This folding arm carries one motor of a 215 g quadcopter. The same part serves front left and rear right. Distances run outward from the hinge axis, heights from the bottom of the shoulder slot it swings in.

- Hinge: 6.6 mm post; 8.8 mm collar up to 0.2; upper collar at 7.9.
- Folds clockwise from above, 128° in front, 138° at the rear. The open stop is a wall 3.2 behind the axis, on the side away from the fold.
- A fixed ring, 13.4 across, fills heights 4.8 to 7.8. Two opposite sprung lobes, 1.4 high, point along the open arm and reach radius 7.5. They are at the ring's top in front, at its bottom at the rear. The arm must click at both ends only.
- Motor: axis at 45, bell 16.4 across, three M1.6 screws on a 10 mm circle.
- A leg cover closes it below, with 1.4 mm screws at 13.5 on the centreline and at 46.2, 6.6 either side.
- Three 0.9 mm wires pass inside, drawn in from the motor behind a plug 6.2 × 2.1 mm in section.
- Loads: 1.2 N lift on a full battery, 12 mN m motor torque, 2.1 J in a fall.
- 120,000 a year.

Lift bends the arm by only 1.2 N × 45 mm = 54 N mm, so the fall chooses the material: PC-ABS, injection moulded.

The arm is a channel open below, with walls of about 1.2 mm, which leaves room for the wires and draws straight off the core. It is 7.6 mm high and narrows from about 17 to 13 mm. A square heel on the root meets the open stop.

The root has a 13.9 mm pocket for the ring, with V notches 0.4 mm deep. They lie 1.5° past each stop, so the lobes press the arm against it. The 128° notches go only halfway down: lobes at the ring's top drop in, and lobes at the bottom pass beneath on their way to 138°.

The pod is 21.4 mm across, with a well of about 17.3 mm that leaves over 0.4 mm round the bell. Three bosses take the cover's screws. Six small slots pierce the top.

The model, in CadQuery:

```python
"""Arm B. Front left and rear right. The hinge axis is x = y = 0, x runs outward, and the bottom of the shoulder slot lies at z = 30."""

import math
import cadquery as cq

WALL = 1.2
CORE_DRAFT = math.tan(math.radians(0.6))  # bosses, ribs and bores
COVE, RIB_COVE = WALL / 2, WALL / 4  # radii in inside corners and at the roots of ribs
SMALL_PILOT = 1.1
SMALL_BOSS = 3.1
ARM_LENGTH = 45
FRONT_FOLD, REAR_FOLD = 128, 138
POST_D = 6.6
POST_COLLAR = 8.8
ARM_LOW, ARM_TOP, ROOT_R, HEEL_U = 30.2, 37.8, 8.4, -3.2
ARM_HALF_HEEL, ARM_HALF_ROOT, ARM_HALF_POD, ARM_END = 8.8, 8.3, 6.5, 38
ARM_SLOTS_U, ARM_SLOTS_V = (20, 25, 30), 4.4
POD_R = 10.7
POD_TOP = 44.4
POD_BORE = 17.4
COVER_BOSS_TOP = 32.8
COVER_SCREWS = [(13.5, 0), (ARM_LENGTH + 1.2, 6.6), (ARM_LENGTH + 1.2, -6.6)]  # the pair beside the leg takes a skidding landing
DETENT_LOW = 34.8
DETENT_H = 3
DETENT_POCKET = 6.95
LOBE_R = 0.7
NOTCH_DEPTH, NOTCH_FLANK, NOTCH_LEAD = 0.4, 28, 1.5  # a notch lies some degrees past its stop, so that the lobe presses the arm onto it
MOTOR_SCREW_R = 5
MOTOR_SCREW_ANGLES = (0, 120, 240)
MOTOR_PLUG = (4.5, 7.4, 2.1)


def outline(corners, height, inset=0.0):
    """A closed wire through convex corners (x, y, radius), listed anticlockwise, moved inward by inset."""
    points, ends = [cq.Vector(x, y, height) for x, y, _ in corners], []
    for k, (_, _, radius) in enumerate(corners):
        into = (points[k] - points[k - 1]).normalized()
        out = (points[(k + 1) % len(points)] - points[k]).normalized()
        corner = points[k] + cq.Vector(-into.y - out.y, into.x + out.x, 0) * (inset / (1 + into.dot(out)))
        turn = into.getAngle(out)
        radius = max(radius - inset, 0.3) if radius else 0
        reach = radius * math.tan(turn / 2)
        middle = corner + (out - into).normalized() * (radius / math.cos(turn / 2) - radius) if radius else None
        ends.append((corner - into * reach, middle, corner + out * reach))
    edges = []
    for (start, middle, end), following in zip(ends, ends[1:] + ends[:1]):
        if middle is not None:
            edges.append(cq.Edge.makeThreePointArc(start, middle, end))
        edges.append(cq.Edge.makeLine(end, following[0]))
    return cq.Wire.assembleEdges(edges)


def stack(corners, *levels):
    """A solid through one outline at levels (height, inset)."""
    return cq.Workplane(obj=cq.Solid.makeLoft([outline(corners, height, inset) for height, inset in levels], True))


def feet(part, z, radius):
    """The feet of bosses at height z: the circles there that are smaller than radius."""
    return part.edges("%CIRCLE").filter(lambda e: abs(e.Center().z - z) < 0.01 and e.radius() < radius)


def turned(a, b, *rings):
    """A round body at (a, b) through rings (height, diameter)."""
    rim = [(0, rings[0][0]), *((d / 2, height) for height, d in rings), (0, rings[-1][0])]
    return cq.Workplane("XZ", origin=(a, b, 0)).polyline(rim).close().revolve(360, (0, 0, 0), (0, 1, 0))


def boss(a, b, d, root, tip):
    """A boss or a core pin, d across at its tip."""
    return turned(a, b, (root, d + 2 * CORE_DRAFT * abs(tip - root)), (tip, d))


def pilot(a, b, d, mouth, floor):
    """The cored hole for a thread-forming screw, with its lead-in."""
    way = math.copysign(1, floor - mouth)
    return turned(a, b, (mouth, d + 0.5), (mouth + 0.3 * way, d + CORE_DRAFT * abs(floor - mouth)), (floor, d - CORE_DRAFT * abs(floor - mouth)))


def polar(radius, angle):
    return radius * math.cos(math.radians(angle)), radius * math.sin(math.radians(angle))


def arm_channel():
    return [(4, -ARM_HALF_ROOT + 0.2, 0), (ARM_END + 2, -ARM_HALF_POD + 0.1, 0), (ARM_END + 2, ARM_HALF_POD - 0.1, 0), (4, ARM_HALF_ROOT - 0.2, 0)]


def motor_screw_points():
    return [(ARM_LENGTH + x, y) for x, y in (polar(MOTOR_SCREW_R, angle) for angle in MOTOR_SCREW_ANGLES)]


def detent_pocket():
    """The pocket in an arm's root, with V notches for the ring's two lobes. The notches of a folded front arm go only half way down, so a rear ring's low lobes pass under them."""
    flank, apex = math.radians(NOTCH_FLANK), DETENT_POCKET + NOTCH_DEPTH - LOBE_R + LOBE_R / math.cos(math.radians(NOTCH_FLANK))
    vee = [(apex, 0), (apex - 1.5 * math.tan(flank), 1.5), (apex - 1.5 * math.tan(flank), -1.5)]
    rests = ((NOTCH_LEAD, DETENT_LOW), (-FRONT_FOLD - NOTCH_LEAD, DETENT_LOW + DETENT_H / 2), (-REAR_FOLD - NOTCH_LEAD, DETENT_LOW))
    pocket = cq.Workplane(origin=(0, 0, DETENT_LOW)).circle(DETENT_POCKET).extrude(ARM_TOP + 1 - DETENT_LOW)
    for turn, floor in rests:
        notch = (
            cq.Workplane(origin=(0, 0, floor))
            .polyline(vee).close()
            .extrude(ARM_TOP + 1 - floor)
            .edges("|Z").edges(">X").fillet(LOBE_R - 0.2)
        )
        for lobe in (0, 180):
            pocket = pocket.union(notch.rotate((0, 0, 0), (0, 0, 1), turn + lobe))
    return pocket


def pod_bore():
    return boss(ARM_LENGTH, 0, POD_BORE - 0.15, POD_TOP + 1, ARM_TOP).faces("<Z").edges().fillet(COVE)


def make_arm_a():
    """Front right and rear left; it folds anticlockwise."""
    ceiling, root_ceiling = ARM_TOP - WALL, DETENT_LOW - WALL
    plan = [(HEEL_U, -ARM_HALF_HEEL, 0.3), (ARM_END, -ARM_HALF_POD, 0), (ARM_END, ARM_HALF_POD, 0), (0, ARM_HALF_ROOT, 0)]
    root = turned(0, 0, (root_ceiling, 2 * ROOT_R - 0.1), (ceiling + 0.02, 2 * ROOT_R), (ceiling + 0.02, 3 * ROOT_R), (ARM_TOP, 3 * ROOT_R))
    root = feet(root, ceiling + 0.02, ROOT_R + 1).fillet(COVE)
    channel = (
        stack(arm_channel(), (ARM_LOW - 1, WALL - 0.02), (ceiling, WALL + 0.1))
        .faces(">Z").edges().fillet(COVE)
        .cut(root)
    )
    root_hollow = boss(0, 0, 2 * (ROOT_R - WALL) - 0.1, ARM_LOW - 1, root_ceiling).faces(">Z").edges().fillet(COVE)
    pod_hollow = boss(ARM_LENGTH, 0, 2 * (POD_R - WALL) - 0.15, ARM_LOW - 1, ceiling).faces(">Z").edges().fillet(COVE)

    arm = (
        stack(plan, (ARM_LOW, 0), (ARM_TOP - 0.8, 0.08), (ARM_TOP, 0.8))
        .union(turned(0, 0, (ARM_LOW, 2 * ROOT_R), (ARM_TOP - 0.3, 2 * ROOT_R - 0.16), (ARM_TOP, 2 * ROOT_R - 0.7)))
        .union(turned(ARM_LENGTH, 0, (ARM_LOW, 2 * POD_R), (POD_TOP - 1.1, 2 * POD_R - 0.35), (POD_TOP, 2 * POD_R - 2.4)))
        .cut(channel)
        .cut(root_hollow)
        .cut(pod_hollow)
        .union(boss(0, 0, POST_COLLAR, DETENT_LOW, ARM_LOW))
    )
    for u, v in COVER_SCREWS:
        arm = arm.union(boss(u, v, SMALL_BOSS, ARM_TOP - 0.5, COVER_BOSS_TOP))
    arm = feet(arm, root_ceiling, POST_COLLAR / 2 + 0.5).fillet(COVE)
    arm = feet(arm, ceiling, SMALL_BOSS / 2 + 0.5).fillet(RIB_COVE)

    arm = (
        arm.cut(turned(0, 0, (ARM_LOW, POST_D + 0.9), (ARM_LOW + 0.3, POST_D + 0.3), (DETENT_LOW, POST_D + 0.2)))
        .cut(detent_pocket())
        .cut(pod_bore())
    )
    for u, v in COVER_SCREWS:
        arm = arm.cut(pilot(u, v, SMALL_PILOT, COVER_BOSS_TOP, ceiling))

    low, depth = (0, 0, ceiling - 0.1), WALL + 0.2
    slots = (
        cq.Workplane(origin=low)
        .pushPoints([(u, side * ARM_SLOTS_V) for u in ARM_SLOTS_U for side in (1, -1)])
        .rect(2.2, 1)
        .extrude(depth)
        .edges("|Z").fillet(0.3)
    )
    motor_screws = cq.Workplane(origin=low).pushPoints(motor_screw_points()).circle(0.95).extrude(depth)
    # room for the shaft's clip
    clip = cq.Workplane(origin=low).center(ARM_LENGTH, 0).circle(2.6).extrude(depth)
    # the phase wires and their plug
    plug = (
        cq.Workplane(origin=low)
        .center(ARM_LENGTH - 6, 0)
        .rect(2.8, MOTOR_PLUG[1])
        .extrude(depth)
        .edges("|Z").fillet(0.8)
    )
    return arm.cut(slots).cut(motor_screws).cut(clip).cut(plug)


result = make_arm_a().mirror("XZ")
```
